Operators of a heat press pull on a 20 mm round metal bar, 378 mm long between two flat arms, about 150 times a day and with up to 300 N. Design the soft cover for that bar. Both hands must find a hold anywhere along it, it must not slip round or along the bar, and no bare metal should show between the arms. It goes on from one end before the bar is fitted. The place is indoors, at room temperature and linty, and hands are sometimes damp. 1,000 a year.

The cover has to be soft, grip the bar without glue and give the fingers something to hold. I use a foam sleeve with a 19 mm bore, so it is stretched 1 mm over the bar and holds by friction. The foam is closed-cell nitrile rubber, since open cells would soak up sweat and hold lint. At 378 mm long it fills the space between the arms, which also stop it from sliding.

The outside varies between 31 and 35 mm, a comfortable size for a closed hand. Four equal bays of 94.5 mm each have a rounded barrel between two raised bands 18 mm wide, so a hand has a ridge to bear against wherever it lands. The wall is still 6 mm at the thinnest places. Edges along the outside are rounded to 2.2 mm so that they neither tear nor press into the palm.

The shape is the same all round, so it can be turned from foam tube without a mould.

CAD program (CadQuery, mm):

```python
"""Grip, of closed-cell nitrile rubber foam."""

import cadquery as cq

ARM_X = 195  # from the middle of the bar to the middle of each arm, where two flats meet, each BAR_T thick
BAR_T = 6
GRIP_BORE = 19
GRIP_D = 35
GRIP_WAIST = 31
GRIP_RING = 18
GRIP_BAYS = 4
HANDLE_L = 2 * (ARM_X - BAR_T)


def grip_section():
    """Four barrels, each between two flat bands."""
    bay, crest, waist, bore, ramp = HANDLE_L / GRIP_BAYS, GRIP_D / 2, GRIP_WAIST / 2, GRIP_BORE / 2, 2.5

    def band(outline, start):
        return (
            outline.lineTo(crest, start + ramp)
            .lineTo(crest, start + GRIP_RING - ramp)
            .lineTo(waist, start + GRIP_RING)
        )

    outline = cq.Workplane("XY").moveTo(bore, 0).lineTo(waist, 0)
    for z in (k * bay for k in range(GRIP_BAYS)):
        outline = band(outline, z)
        outline = outline.threePointArc((crest, z + bay / 2), (waist, z + bay - GRIP_RING))
        outline = band(outline, z + bay - GRIP_RING)
    outline = outline.lineTo(bore, HANDLE_L).close()

    return (
        cq.Sketch()
        .face(outline.val())
        .vertices(cq.selectors.BoxSelector((0, 1, -1), (GRIP_D, HANDLE_L - 1, 1)))
        .fillet(2.2)
        .reset()
    )


result = cq.Workplane("XZ").placeSketch(grip_section()).revolve(360, (0, 0, 0), (0, 1, 0))
```
